At the back of a laboratory chiller, two of these connections carry water, glycol or ethanol between an inner hose of 12 mm bore and the user's fitting, so 4,000 are needed a year. Each stands in a 14.1 mm hole of a stainless plate 2.7 mm thick, whose outer face is the datum; outside it offers an M16x1 male thread for a union nut, which pulls a flat-faced fitting 14.5 mm across against an O-ring of 10 x 1.5. The nut is tightened with up to 3 Nm, a hose may pull 100 N sideways 40 mm outside the plate, the liquid is at -10 to 70 °C and 0.5 bar, and the flow should be throttled as little as possible.

The port is turned from 316 bar, which neither glycol nor ethanol attacks and which can be welded to the stainless plate. A 16 mm shoulder bears on the plate's outer face, and a 14 mm spigot centres it in the hole.

Outside, the M16x1 thread ends in a relief groove, and the front face lies 14 mm from the plate. A seat 12.7 mm across and 1.15 deep is sunk into that face. It grips the O-ring by its rim, so the ring stays put when the fitting comes off, and squeezes it by 23%.

Inside, three barbs of 13.6 mm stretch the 12 mm hose by 13%. The bore is 9 mm, which leaves 1.6 mm of wall at the barbs' roots. With 100 N at 40 mm, the section at the plate sees 4,000 / 223 = 18 MPa, so hose pull is no danger to the port itself.

The part in FreeCAD (millimetres):

```python
"""Port."""

import FreeCAD as App
import Part
from FreeCAD import Vector


def turned(outline):
    """A round piece from its half section, (radius, z)."""
    points = [Vector(r, 0, z) for r, z in outline]
    face = Part.Face(Part.makePolygon(points + points[:1]))
    return face.revolve(Vector(0, 0, 0), Vector(0, 0, 1), 360)


def barbs(crest, root, start, pitch, count):
    """Outline of hose barbs from z = start to the tip."""
    flank = 0.8 if pitch > 0 else -0.8
    return [point for k in range(count) for point in ((root / 2, start + k * pitch), (crest / 2, start + k * pitch + flank))] + [(root / 2, start + count * pitch)]


SEAT_D, SEAT_H = 12.7, 1.15  # grips an O-ring 10 x 1.5 by its rim, and squeezes it by 23%
PORT_H = 14
PORT_BORE = 9
PORT_OUTLINE = [(7.4, PORT_H), (8, PORT_H - 0.6), (8, 5), (7.2, 5), (7.2, 3), (8, 3), (8, 0), (7, 0), (7, -5), (6.1, -5), *barbs(13.6, 12.2, -9, -5, 3)]  # M16x1


def bored(outline, bore):
    return turned([(bore / 2, outline[0][1]), *outline, (bore / 2, outline[-1][1])])


port = bored(PORT_OUTLINE, PORT_BORE)
seat = Part.makeCylinder(SEAT_D / 2, SEAT_H + 1, Vector(0, 0, PORT_H - SEAT_H))
port = port.cut(seat)

result = port
Part.show(result)
```
